- Function: close the underside of a damper's valve block and hold two rotary valves in against oil pressure.
- Datum: the cylinder's axis. The block's flat face is 43 mm wide and reaches 32 mm behind the axis. A 28 mm barrel passes down in front.
- The valves are 21.5 mm behind the axis and 11 mm to each side. Each has a 4.9 mm turning stem that must pass through, and a 10 mm thrust bearing flush with the face, pushing down with 620 N.
- Directly under the plate, each stem carries a small magnet that an angle sensor reads.
- A motor housing, 37 mm wide and reaching 33 mm behind the axis, closes against the underside. Two 2 mm pegs, 12.6 mm behind the axis and 12.2 mm to each side, line its motors up with the valves. Its own two M3 screws enter the block 8 mm behind the axis and 17.3 mm to each side.
- Nothing may stand out below the plate.
- Annual need: 6,000.

The plate is flat and full of holes, so it is cut by laser from 2.5 mm sheet and then drilled. Aluminium leaves the magnets' fields alone, where a steel plate right above them would bend the field that the sensors read.

Each valve pushes with 620 N, so each gets a screw on either side of it, 8.4 and 8.7 mm from its centre and nearly in line. Each M3 screw then takes about 310 N. The heads are countersunk into the underside, 1.7 mm deep, so that the housing closes flat.

The stems pass through 5.6 mm holes, which leave most of each bearing's lower ring supported. Two plain 3.4 mm holes at the front let the housing's own screws through to the block, and two 2.1 mm holes take its pegs. The front edge is a 15 mm arc, 1 mm clear of the barrel.

The part in CadQuery (millimetres):

```python
"""Valve plate."""

import cadquery as cq

BLOCK = [(-3, 14.7), (-4, 21.5), (-27, 21.5), (-32, 8)]  # corners of the valve block's left half
BLOCK_HALF = BLOCK[1][1]
BARREL_D = 30
VALVE_X = -21.5
VALVE_Y = 11
STEM_D = 5
PLATE_T, CASE_SCREW, CASE_PEG, CASE_PEG_D = 2.5, (-8, 17.3), (-12.6, 12.2), 2
PLATE_SCREWS = [(-15.5, 17.3), (-28.2, 5.9)]  # each spool thrusts on the valve plate between two screws
CASE_BACK = -31.8
CASE_HALF = 17.4
CASE_WALL = 1.2
SIDES = 1, -1


def plate_holes():
    return [(x, side * y, d) for x, y, d in ((VALVE_X, VALVE_Y, STEM_D + 0.6), (*CASE_SCREW, 3.4), (*CASE_PEG, CASE_PEG_D + 0.1)) for side in SIDES]


def plate_blank():
    """Covers the servo case and reaches round the barrel."""
    front, back, half = CASE_SCREW[0] + 4, CASE_BACK - CASE_WALL, BLOCK_HALF
    return (
        cq.Workplane("XY")
        .polyline([(front, half), (VALVE_X, half), (back, CASE_HALF + CASE_WALL), (back, -CASE_HALF - CASE_WALL), (VALVE_X, -half), (front, -half)])
        .close()
        .extrude(PLATE_T)
        .cut(cq.Workplane("XY").circle(BARREL_D / 2).extrude(PLATE_T))
        .edges("|Z")
        .filter(lambda e: abs(e.Center().x - VALVE_X) > 1)
        .fillet(2)
    )


plate = plate_blank()
for x, y, d in plate_holes():
    plate = plate.cut(cq.Workplane("XY").center(x, y).circle(d / 2).extrude(PLATE_T))

plate = (
    plate.faces("<Z")
    .workplane(origin=(0, 0, 0))
    .pushPoints([(x, side * y) for x, y in PLATE_SCREWS for side in SIDES])
    .cskHole(3.4, 6.8, 90)
)

result = plate
```
